Each pole of a 2,000 A indoor air circuit breaker needs a stationary piece that carries the current from its terminal to a silver contact pad, and 50 kA for 1 s. Measured from the centre of the terminal's end face, which is 50 x 20 mm with M8 threads at ±16 mm, the pad (60 wide, 12 high, 2.5 mm thick) is centred 18 mm up with its back 12.5 mm in front, and an arc runner lies on top, 45 mm up, on two M4 screws at ±12 mm, 6.5 mm in front. The case offers lands flush with that face, 24 mm up and 18 mm down, the lower one with M6 inserts at ±16 mm; the moving fingers push the pad back with 725 N, and their bare copper closes to 17.5 mm in front; 9,000 a year.

The piece brings 2,000 A from the pad down to the terminal. Copper flat bar of 60 x 12.5 mm already has the pad's width and the right depth, so it is sawn to 71 mm, then milled, drilled and silvered. Between pad and terminal the full section carries 2,000 / 750 = 2.7 A/mm². At 50 kA that is 67 A/mm², which heats it by about 26 K in 1 s (ρJ²t/c).

The two M8 screws sit in 20 mm wells, 8.5 mm deep, with room for spring washers that keep the joint pressed as the copper warms and cools. Their heads stand 1.5 mm proud, less than the 2.5 mm pad. On the bare surface, head and washer would stick out 10 mm, and the fingers close to 5 mm.

The foot reaches 26 mm below the terminal's centre, for two sunk M6 screws into the case. Two M4 threads in the top edge hold the runner.

The part in CadQuery (millimetres):

```python
"""Fixed contact."""

import cadquery as cq

SIDES = (-1, 1)
CLEAR = {3: 3.4, 4: 4.5, 5: 5.5, 6: 6.6, 8: 9, 10: 11}  # clearance holes
PITCH = {3: 0.5, 4: 0.7, 5: 0.8, 6: 1, 8: 1.25, 12: 1, 14: 2}  # M12 is fine
BAR_W = 60
LOWER_Z, ROW_PITCH = 125, 112
UPPER_Z = LOWER_Z + ROW_PITCH
BLOCK_Y = (237.5, 250)
FIXED_FOOT = 211
FIXED_TOP = 282
BLOCK_SCREW_X = 16
SEAT_SCREW_Z = 219
BLOCK_WELL = 20
SEAT_WELL = 11
RUNNER_SCREW = (12, 243.5)


def tapped(body, plane, depth, d, centres):
    """Blind threads, with the core drilled three pitches deeper."""
    core = round(d - PITCH[d] + 0.001, 1)
    return (
        body.copyWorkplane(plane)
        .pushPoints(centres)
        .hole(d, depth)
        .copyWorkplane(plane)
        .pushPoints(centres)
        .hole(core, depth + 3 * PITCH[d])
    )


def both(points):
    """Points and their mirror images across the middle."""
    return [(side * u, v) for side in SIDES for u, v in points]


def copper_block(foot, top):
    thick = BLOCK_Y[1] - BLOCK_Y[0]
    return (
        cq.Workplane("XY", origin=(0, -thick, foot))
        .box(BAR_W, thick, top - foot, centered=(True, False, False))
        .copyWorkplane(cq.Workplane("XZ", origin=(0, -thick, 0)))
        .pushPoints(both([(BLOCK_SCREW_X, 0)]))
        .cboreHole(CLEAR[8], BLOCK_WELL, thick - 4)
    )


def make_fixed_contact():
    top = FIXED_TOP - UPPER_Z
    thick = BLOCK_Y[1] - BLOCK_Y[0]
    part = (
        copper_block(FIXED_FOOT - UPPER_Z, top)
        .copyWorkplane(cq.Workplane("XZ", origin=(0, -thick, 0)))
        .pushPoints(both([(BLOCK_SCREW_X, SEAT_SCREW_Z - UPPER_Z)]))
        .cboreHole(CLEAR[6], SEAT_WELL, thick - 6)
    )
    return tapped(
        part,
        cq.Workplane("XY", origin=(0, 0, top)),
        8,
        4,
        both([(RUNNER_SCREW[0], RUNNER_SCREW[1] - BLOCK_Y[1])]),
    )


result = make_fixed_contact()
```
